In the mast's pan joint a fixed post stands inside a turning mast foot. I need the piece on top of the post that anchors the reducer and keeps the upper bearing in place. Datum: the post's top face.

The post has a 30 mm bore, four M4 threads on a 40 mm circle at 45°, and a 4 mm dowel at 20 mm radius standing 4 mm up. The bearing's inner ring, 50 mm bore and 55 outside, ends level with the post's top. The reducer's cup stands on a 23 mm boss, with its seat 9 mm above the datum and six 4.5 mm holes on a 17 mm circle for M4 screws that reach 9.6 mm down. The mast foot turns round all this with a 57 mm bore. Peak torque is 20 N m, either way. Two a year.

One turned disc of 6061-T6 does both jobs. Its 54 mm flange overlaps the bearing's inner ring by 2 mm all round, stays off the outer ring and leaves 1.5 mm to the turning foot.

The flange is 10 mm thick, with a pocket 23 mm wide and 1 mm deep that centres the reducer's boss at the required 9 mm. Below, a 29.96 mm spigot, 3 mm long, centres the disc in the post. The spigot also lengthens the six M4 threads to 12 mm, so the cup's screws find their full reach.

Four M4 screws hold the disc down, with their heads sunk 4 mm, level with its rim and so clear of the cup. The dowel carries the torque: 20 N m at 20 mm is 1 kN. Its hole is a slip fit, reamed in a jig, so the adapter lifts off when the bearings need service.

CAD program (FreeCAD, mm):

```python
"""Pan adapter. Keeps the upper pan bearing on its post and carries the flexspline.
The post's top face lies at z = 29, and its dowel on +x."""

import math
import FreeCAD as App
import Part
from FreeCAD import Vector

Z = Vector(0, 0, 1)
CLEAR = {2.5: 2.9, 3: 3.4, 4: 4.5, 5: 5.5, 6: 6.6}  # ISO 273 clearance holes
LEAD = 0.5  # lead-in chamfer
PLAY = 0.04  # off a machined pilot


def sind(a):
    return math.sin(math.radians(a))


def cosd(a):
    return math.cos(math.radians(a))


def polar(r, a, z=0):
    return Vector(r * cosd(a), r * sind(a), z)


def circle_of(d, count, z=0, start=0):
    return [polar(d / 2, start + 360 * k / count, z) for k in range(count)]


def shifted(spots, by):
    return [s + by for s in spots]


RACE_W = 7
RACE_INNER_SHOULDER = 54
FLEX_BOSS = 23
FLEX_PCD = 17
FLEX_POCKET = 1
DOWEL_D = 4
DOWEL_SLIP = 4.05
DOWEL_OUT = 4
PAN_RACE_AT = (7, 22)
PAN_ADAPTER_SCREWS = circle_of(40, 4, 0, 45)
PAN_FLEX_Z = 38
PAN_POST_BORE = 30
PAN_DOWEL = Vector(20, 0, PAN_RACE_AT[1] + RACE_W)


def half(corners):
    """Half the section of a round piece through corners (diameter, z), or (diameter, z, chamfer)."""
    points = [Vector(c[0] / 2, 0, c[1]) for c in corners]
    broken = []
    for k, (point, corner) in enumerate(zip(points, corners)):
        neighbours = (points[k - 1], points[(k + 1) % len(points)])
        broken += [point + (n - point).normalize() * corner[2] for n in neighbours] if len(corner) > 2 else [point]
    return Part.Face(Part.makePolygon(broken + broken[:1]))


def drill(shape, spots, way, d, depth):
    return shape.cut([Part.makeCylinder(d / 2, depth, s, way) for s in spots])


def funnel(shape, spots, way, mouth, d):
    return shape.cut([Part.makeCone(mouth / 2, d / 2, (mouth - d) / 2, s, way) for s in spots])


def dowel_hole(shape, spots, way, reach=DOWEL_OUT, d=DOWEL_SLIP):
    """Reamed, for a dowel that reaches so far in."""
    shape = drill(shape, spots, way, d, reach + 1.5)
    return funnel(shape, spots, way, DOWEL_D + 0.6, d)


bottom, top = PAN_RACE_AT[1] + RACE_W, PAN_FLEX_Z + FLEX_POCKET
section = half([(0, bottom - 3), (PAN_POST_BORE - PLAY, bottom - 3, LEAD), (PAN_POST_BORE - PLAY, bottom), (RACE_INNER_SHOULDER, bottom), (RACE_INNER_SHOULDER, top, LEAD),
                (FLEX_BOSS, top, LEAD), (FLEX_BOSS, PAN_FLEX_Z), (0, PAN_FLEX_Z)])
adapter = section.revolve(Vector(0, 0, 0), Z, 360)
adapter = drill(adapter, shifted(PAN_ADAPTER_SCREWS, Z * top), -Z, CLEAR[4], top - bottom)
adapter = drill(adapter, shifted(PAN_ADAPTER_SCREWS, Z * top), -Z, 8, 4)
adapter = dowel_hole(adapter, [PAN_DOWEL], Z)
adapter = drill(adapter, circle_of(FLEX_PCD, 6, PAN_FLEX_Z), -Z, 4, PAN_FLEX_Z - bottom + 3)

result = adapter
Part.show(result)
```
